Each terminal of a transformer carries a number on a small separate plate. Datum: the terminal's screw axis and the top of its support rail; "forward" is toward the fitter.

- The housing offers a face sloping at 52°, from 3.4 mm forward and 13 mm up to 7.2 mm forward and 8.1 mm up. The housing is 7.4 mm wide, with neighbours at 7.5 mm pitch.
- In that face is a vertical socket 4 mm wide, from 3.85 to 6.25 mm forward. Its front wall ends in a ledge 5.5 mm up, with free space beneath.
- It is pressed straight down by thumb and must then stay on.
- It sits beside live parts, so it must resist flame.
- 220,000 a year.

A thumb-pressed clip this small wants a tough, springy plastic, and flame-retardant PA6 in a simple two-plate mould gives that. The plate lies flat on the slope, 6.5 mm wide, about 6.2 mm long and 0.8 mm thick, so it stays inside the housing's width.

Two prongs, each 0.6 mm thick and 3.6 mm wide, go down the socket. Both end at the same height, but the slope is higher at the back, so the rear prong enters about 3 mm earlier and guides the front one. The front prong carries a barb that catches 0.4 mm under the ledge. It flexes over about 4 mm, which strains it by 1.5 x 0.6 x 0.4/4² = 2.3%. The gap between the prongs gives it room to bend.

The model, in build123d:

```python
"""Marker."""

from math import cos, radians, sin, tan
from build123d import *

DRAFT = 0.5
PLAY = 0.1
SHOULDER = 13
SPLIT_FRONT = -7.2
BOSS_FRONT = -3.4
MARKER_W, MARKER_T, MARKER_ANGLE = 6.5, 0.8, 52
NOSE_Z = SHOULDER - (BOSS_FRONT - SPLIT_FRONT) * tan(radians(MARKER_ANGLE))
SOCKET_W, SOCKET_Y, PRONG_T, PRONG_Z, CATCH, CATCH_Z = 4, (-6.25, -3.85), 0.6, 4, 0.45, 5.5


def slab(width, *corners, sides=(-1, 1)):
    """A side view (y, z) made into a slab, drafted to each side from x = 0."""
    with BuildPart() as body:
        with BuildSketch(Plane.YZ) as view:
            Polygon(*corners, align=None)
        for side in sides:
            extrude(view.sketch, amount=width / 2, dir=(side, 0, 0), taper=DRAFT)
    return body.part


dy, dz = -MARKER_T * sin(radians(MARKER_ANGLE)), MARKER_T * cos(radians(MARKER_ANGLE))
front, rear, width, catch = SOCKET_Y[0] + PLAY / 2, SOCKET_Y[1] - PLAY / 2, SOCKET_W - 4 * PLAY, CATCH_Z - PLAY
on_slope = lambda y: (y, SHOULDER + dz + (y - BOSS_FRONT) * tan(radians(MARKER_ANGLE)))
with BuildPart() as marker:
    add(slab(MARKER_W, (BOSS_FRONT, SHOULDER), (BOSS_FRONT + dy, SHOULDER + dz), (SPLIT_FRONT + dy, NOSE_Z + dz), (SPLIT_FRONT, NOSE_Z)))
    # the rear prong enters first and leads the barb of the front one in
    add(slab(width, (rear - PRONG_T, PRONG_Z), (rear - 2 * PLAY, PRONG_Z), (rear, PRONG_Z + 0.5), on_slope(rear), on_slope(rear - PRONG_T)))
    add(slab(width, (front, catch), (front - CATCH, catch), (front - CATCH, catch - 0.3), (front + 2 * PLAY, PRONG_Z),
             (front + PRONG_T, PRONG_Z), on_slope(front + PRONG_T), on_slope(front)))

result = marker.part
```
